Two upright plates carry a robot arm's shoulder between them on a turning platform of 274 mm diameter. Their inner faces are 124 mm apart. Both are the same piece, so 24 a year.

Datum: the pitch axis at the inner face; y down, z outward.
- Platform top at y = 181.
- At (0, 0): bearing 30 × 42 × 7, from z = 0.
- At (26, 99.5): bearing 12 × 24 × 6 from z = 4.5, loaded with up to 1.2 kN. A 30 mm rope drum with 2 mm rope reaches z = 4.2 in front of it.
- At (−26, 99.5): bearing 10 × 15 × 4 from z = 0, 220 N.
- Outside, a 112 mm pulley with 1 mm rope turns about (26, 99.5) from z = 5.5. Its inner face has a hollow 100 mm wide and 10 mm deep. Its 20 mm pinion is at (−33.1, 135) and reaches in to z = 2, with a nut to be reached from inside.
- The pinion's motor stands on a 76 mm round foot about the same point, held by four M4 screws from inside, 31 mm from that point.
- Between the plates, a pulley on the pitch axis has M4 clamping screws 55.5 mm from the axis, which a key must reach from outside.
- Covers are held to the two side edges by an M3 screw each, at y = 60, z = 6.
- Up to two cables, 4 and 3.5 mm thick, cross near the lower edge at (51, 166), in a rubber bush of 22 mm outside diameter.

Since the large pulley starts only 5.5 mm from the inner face, the plate has to make way for it. It is 12 mm of 6061 with a 7 mm pocket shaped round pulley and pinion. That leaves 5 mm of metal and 0.5 mm of clearance. Behind the 15 mm bearing, whose seat is cut 4 mm deep from the inner face, only a 1 mm shoulder is left. A 44 mm boss stays at full thickness inside the pocket to hold the 24 mm bearing.

The outline, 168 mm wide with a round top, is cut by laser, with 1 mm left on the bottom edge. That edge is then milled and the three bearing seats are bored in one set-up, because the drum shafts span from one plate to the other and must run parallel to the pitch axis. The plate stands on this edge: if it were 0.1 mm out of square over its 12 mm, the plate would lean by 1.5 mm at the pitch axis.

A 24 mm hole lets a socket reach the pinion's nut from inside. A 22 mm hole passes the cables in a bush. Three M6 threads in the bottom edge, 68 mm apart, take screws from under the platform and leave 3 mm of metal on each side.

CAD program (FreeCAD, mm):

```python
"""Side plate. x and y are as in the brief, but z = 0 lies midway between the two plates, so the inner face is at z = 62."""

import math
import FreeCAD as App
import Part
from FreeCAD import Vector

X = Vector(1, 0, 0)
Y = Vector(0, 1, 0)
Z = Vector(0, 0, 1)


def polar(radius, angle, centre=(0, 0)):
    return centre[0] + radius * math.cos(math.radians(angle)), centre[1] + radius * math.sin(math.radians(angle))


def spot(point, way):
    """The mouth of a hole; its z points out of the material."""
    return App.Placement(Vector(*point), App.Rotation(Z, way))


def spots(points, z, way=1):
    return [spot((x, y, z), Z * way) for x, y in points]


SHOULDER_H = 346
BEARINGS = {  # bore, outside, width
    "6700": (10, 15, 4), "6901": (12, 24, 6), "30x42": (30, 42, 7),
}
WIDE_BOLTS = (85, 143, -143, -85)  # the screws of the motor's foot, which straddle the pocket
WIDE_BOLT_R = 31
CAGE_GRIP = 4
REDUCER_SPAN = 69
SHOULDER_PINION_D = 20
SHOULDER_REDUCER_D = 112
SHOULDER_CAPSTAN_D = 30
PINION_ROOM = SHOULDER_PINION_D + 4  # round the pinion and its rope
SPINDLE_Z = (96, 153)
PLATFORM_T = 12
SLOT_Y = 62
SIDE_T = 12
SIDE_R = 84
PLATFORM_Z = SPINDLE_Z[1] + PLATFORM_T - SHOULDER_H
SIDE_BOLTS = [(x, SLOT_Y + SIDE_T / 2) for x in (-68, 0, 68)]
SHOULDER_REDUCER_AT, SHOULDER_REDUCER_Z, SHOULDER_MOTOR_ANGLE, SIDE_CABLE_AT = (26, 99.5), 67.5, 149, (51, 166)  # on the side plate, whose y points down
SHOULDER_MOTOR_AT = polar(REDUCER_SPAN, SHOULDER_MOTOR_ANGLE, SHOULDER_REDUCER_AT)
SHOULDER_BEARING_Y = 66.5
SHOULDER_BOSS_D = 44
STEP_RING_BOLT_R = 55.5
TURRET_COVER_BOLTS = [spot((side * SIDE_R, 60, SLOT_Y + SIDE_T / 2), X * side) for side in (-1, 1)]
PITCHES = {3: 0.5, 6: 1}
CLEARANCES = {4: 4.5}
COUNTERBORES = {4: 7.9}
DRILL_POINT = 0.3  # of the diameter


def round_tool(points):
    corners = [Vector(r, 0, z) for r, z in points]
    face = Part.Face(Part.makePolygon(corners + corners[:1]))
    return face.revolve(Vector(0, 0, 0), Z, 360)


def tapped(m, depth, above=0.6):
    """A blind tapped hole, drilled two pitches deeper."""
    core, deep = round(m - PITCHES[m] + 0.001, 1), depth + 2 * PITCHES[m]
    return round_tool([(0, above), (m / 2, above), (m / 2, -depth), (core / 2, -depth), (core / 2, -deep), (0, -deep - DRILL_POINT * core)])


def counterbored(m, depth, above):
    """A clearance hole below the head's seat and a counterbore above it."""
    r, big = CLEARANCES[m] / 2, COUNTERBORES[m] / 2
    return round_tool([(0, above), (big, above), (big, 0), (r, 0), (r, -depth), (0, -depth)])


def seat(bearing, relief=1.0):
    """An H7 seat with a lead-in, and a relief that leaves a shoulder for the outer ring alone."""
    bore, d, width = BEARINGS[bearing]
    r, inner = d / 2, round(d - (d - bore) / 3) / 2
    mouth = [(0, 0), (r + 0.3, 0), (r, -0.3)]
    return round_tool(mouth + [(r, -width), (inner, -width), (inner, -width - relief), (0, -width - relief)])


def cut(shape, tool, places):
    for place in places:
        shape = shape.cut(tool.transformed(place.toMatrix()))
    return shape


def belt_line(circles):
    """The closed line of arcs and tangents round circles (centre, radius), given anticlockwise."""
    normals = []
    for (a, ra), (b, rb) in zip(circles, circles[1:] + circles[:1]):
        normals.append(math.degrees(math.atan2(b[1] - a[1], b[0] - a[0]) - math.acos((ra - rb) / math.dist(a, b))))
    edges = []
    for k, ((c, r), (n, rn)) in enumerate(zip(circles, circles[1:] + circles[:1])):
        first, last = normals[k - 1], normals[k]
        start, middle, end = [Vector(*polar(r, a, c), 0) for a in (first, first + (last - first) % 360 / 2, last)]
        edges.append(Part.Arc(start, middle, end).toShape())
        edges.append(Part.LineSegment(end, Vector(*polar(rn, last, n), 0)).toShape())
    return Part.Wire(edges)


def rod(d, start, end, at=(0, 0)):
    return Part.makeCylinder(d / 2, end - start, Vector(*at, start))


def stage_room(pinion_at, reducer_at):
    """What the shoulder's first stage and its ropes take up."""
    return Part.Face(belt_line([(reducer_at, SHOULDER_REDUCER_D / 2 + 2), (pinion_at, PINION_ROOM / 2 + 1)]))


(x, y), floor = SHOULDER_REDUCER_AT, SHOULDER_REDUCER_Z - 0.5

left, right = Vector(-SIDE_R, 0, SLOT_Y), Vector(SIDE_R, 0, SLOT_Y)
top_left, top_right = Vector(-SIDE_R, -PLATFORM_Z, SLOT_Y), Vector(SIDE_R, -PLATFORM_Z, SLOT_Y)
profile = Part.Wire([
    Part.Arc(left, Vector(0, -SIDE_R, SLOT_Y), right).toShape(),
    Part.LineSegment(right, top_right).toShape(),
    Part.LineSegment(top_right, top_left).toShape(),
    Part.LineSegment(top_left, left).toShape(),
])
plate = Part.Face(profile).extrude(Z * SIDE_T)

plate = cut(plate, seat("30x42", SIDE_T), spots([(0, 0)], SLOT_Y, -1))
plate = cut(plate, seat("6700", 2), spots([(-x, y)], SLOT_Y, -1))
cage_bolts = [polar(WIDE_BOLT_R, a + SHOULDER_MOTOR_ANGLE + 180, SHOULDER_MOTOR_AT) for a in WIDE_BOLTS]
plate = cut(plate, counterbored(4, CAGE_GRIP, SIDE_T - CAGE_GRIP), spots(cage_bolts, SLOT_Y + SIDE_T - CAGE_GRIP, -1))

pocket = stage_room(SHOULDER_MOTOR_AT, SHOULDER_REDUCER_AT).extrude(Z * SIDE_T).translated(Vector(0, 0, floor))  # the first stage lies sunk
pocket = pocket.fuse(Part.makeBox(20, 50, SIDE_T, Vector(SIDE_R - 10, y - 25, floor))).removeSplitter()  # its pocket opens at the edge
plate = plate.cut(pocket)

plate = plate.fuse(rod(SHOULDER_BOSS_D, SLOT_Y, SLOT_Y + SIDE_T, (x, y))).removeSplitter()
plate = cut(plate, seat("6901", SIDE_T), spots([(x, y)], SHOULDER_BEARING_Y, -1))
plate = plate.cut(rod(SHOULDER_CAPSTAN_D + 6, SLOT_Y, SHOULDER_BEARING_Y, (x, y)))  # the capstan's last turns lie in the plate
plate = plate.cut(rod(9, SLOT_Y, SLOT_Y + SIDE_T, (0, -STEP_RING_BOLT_R)))  # a key reaches the clamping screws of the pulley between the plates
plate = plate.cut(rod(PINION_ROOM, SLOT_Y, SLOT_Y + SIDE_T, SHOULDER_MOTOR_AT))  # the pinion ends here, and a socket reaches its nut from between the plates
plate = plate.cut(rod(22, SLOT_Y, SLOT_Y + SIDE_T, SIDE_CABLE_AT))  # cable way
plate = cut(plate, tapped(6, 15), [spot((bolt_x, -PLATFORM_Z, bolt_z), Y) for bolt_x, bolt_z in SIDE_BOLTS])
plate = cut(plate, tapped(3, 8), TURRET_COVER_BOLTS)

result = plate.removeSplitter()
Part.show(result)
```
